A light sheet-metal flap at the root of a forklift's fork is pushed shut by each arriving carrier, and needs a hinge block on the fork's upright heel: the pin, 5 by 50 mm and fixed in the block, lies 7.5 mm from the heel's face and 10 mm above the fork's deck, and two M5 threads in the heel are 12 mm above the pin and 24 mm apart. The flap is a channel 44 mm wide inside, its web's inner face is 7.5 mm from the pin's axis, and it turns 24°, from 2° past upright to 22° leaning outward. A fillet weld with legs of about 6 mm fills the corner between the deck and the heel's face, below the block. Fixed stops take the carrier's push, so the hinge carries only the flap's weight and knocks; 200 a year, indoors.

With so little load, the room inside the flap sets the shape. A piece of bright S235 flat bar, 25 by 12 mm, sawn 43 mm long, leaves 0.5 mm at each cheek. Sawing to length leaves one chamfer, given below, and the holes to make: a reamed 5 mm bore for the pin, which is set with retaining compound, and two countersunk M5 holes. The block is then tumbled and zinc plated.

The bar's 12 mm depth leaves 3 mm to the web when the flap is upright. When it leans out, the web swings in under the pin; the block therefore ends 5 mm below the pin's axis, and its lower corner stays about 1.4 mm clear. The countersunk heads keep out of the flap's way.

The lower back edge has a chamfer of 3 mm at 45° along its whole length. Left square, that edge, 5 mm above the deck, would run about 1 mm into the 6 mm weld, and the block would not lie flat on the heel. The chamfer clears the weld by about 1.4 mm.

The part in build123d (millimetres):

```python
"""Flap hinge, drawn where it sits on the truck: x runs across, y out along the fork, z up from the floor.
The heel's face is at y = 100, the deck's top at z = 75, and the pin's axis at y = 107.5, z = 85."""

from build123d import *

X, Y, Z = Vector(1, 0, 0), Vector(0, 1, 0), Vector(0, 0, 1)
SIDES = (-1, 1)
CUT = Mode.SUBTRACT
CLEAR = {3: 3.4, 4: 4.5, 5: 5.5, 6: 6.6, 8: 9, 10: 11, 12: 13.5}
LEAD_IN = 0.5
COVER = 2
RAIL_Y = 18
END_PLAY = 0.5
GUIDE_HEIGHT = 40
CARRIAGE = 20
BLOCK_SEAT = 3
HEEL = 25
CARRIAGE_Y = RAIL_Y + GUIDE_HEIGHT
PLATE_Y = CARRIAGE_Y - BLOCK_SEAT
HEEL_Y = PLATE_Y + CARRIAGE
DECK_Y = HEEL_Y + HEEL
FLAP_X = -129
FLAP = 48
FLAP_PIVOT = (107.5, 85)
FLAP_PIN = (5, 50)
HINGE, HINGE_Z, HINGE_SCREWS = (FLAP - 2 * (COVER + END_PLAY), 12), (80, 105), [(FLAP_X + s * 12, 97) for s in SIDES]
HINGE_CHAMFER = 3  # keeps the lower back edge off the weld between deck and heel


def on(at, way=Z, across=None):
    """A place whose z axis points along way."""
    return Location(Plane(at, across or (Y if abs(Vector(way).normalized().X) > 0.9 else X), way))


def about(middle, size):
    return middle - size / 2, middle + size / 2


def block(xs, ys, zs, mode=Mode.ADD):
    with Locations((min(xs), min(ys), min(zs))):
        Box(*(abs(b - a) for a, b in (xs, ys, zs)), align=Align.MIN, mode=mode)


def rods(points, way, diameter, length, mode=Mode.ADD):
    with Locations(*[on(p, way) for p in points]):
        Cylinder(diameter / 2, length, align=(Align.CENTER, Align.CENTER, Align.MIN), mode=mode)


def drill(points, way, diameter, depth):
    rods(points, way, diameter, depth, CUT)


def cones(points, way, start, end, length):
    with Locations(*[on(p, way) for p in points]):
        Cone(start / 2, end / 2, length, align=(Align.CENTER, Align.CENTER, Align.MIN), mode=CUT)


def sink(points, way, size, depth):
    """Holes for ISO 10642 countersunk screws."""
    drill(points, way, CLEAR[size], depth)
    cones(points, way, 2.24 * size, 0, 1.12 * size)


def seat(points, way, diameter, depth):
    """Fitted through holes, with a lead-in at each mouth."""
    drill(points, way, diameter, depth)
    cones(points, way, diameter + 2 * LEAD_IN, diameter, LEAD_IN)
    cones([Vector(p) + way * depth for p in points], -way, diameter + 2 * LEAD_IN, diameter, LEAD_IN)


length, depth = HINGE
with BuildPart() as leaf:
    block(about(FLAP_X, length), (DECK_Y, DECK_Y + depth), HINGE_Z)
    chamfer(leaf.edges().sort_by_distance((FLAP_X, DECK_Y, HINGE_Z[0]))[0], HINGE_CHAMFER)
    seat([(FLAP_X - length / 2, *FLAP_PIVOT)], X, FLAP_PIN[0], length)
    sink([(x, DECK_Y + depth, z) for x, z in HINGE_SCREWS], -Y, 5, depth)

result = leaf.part
```
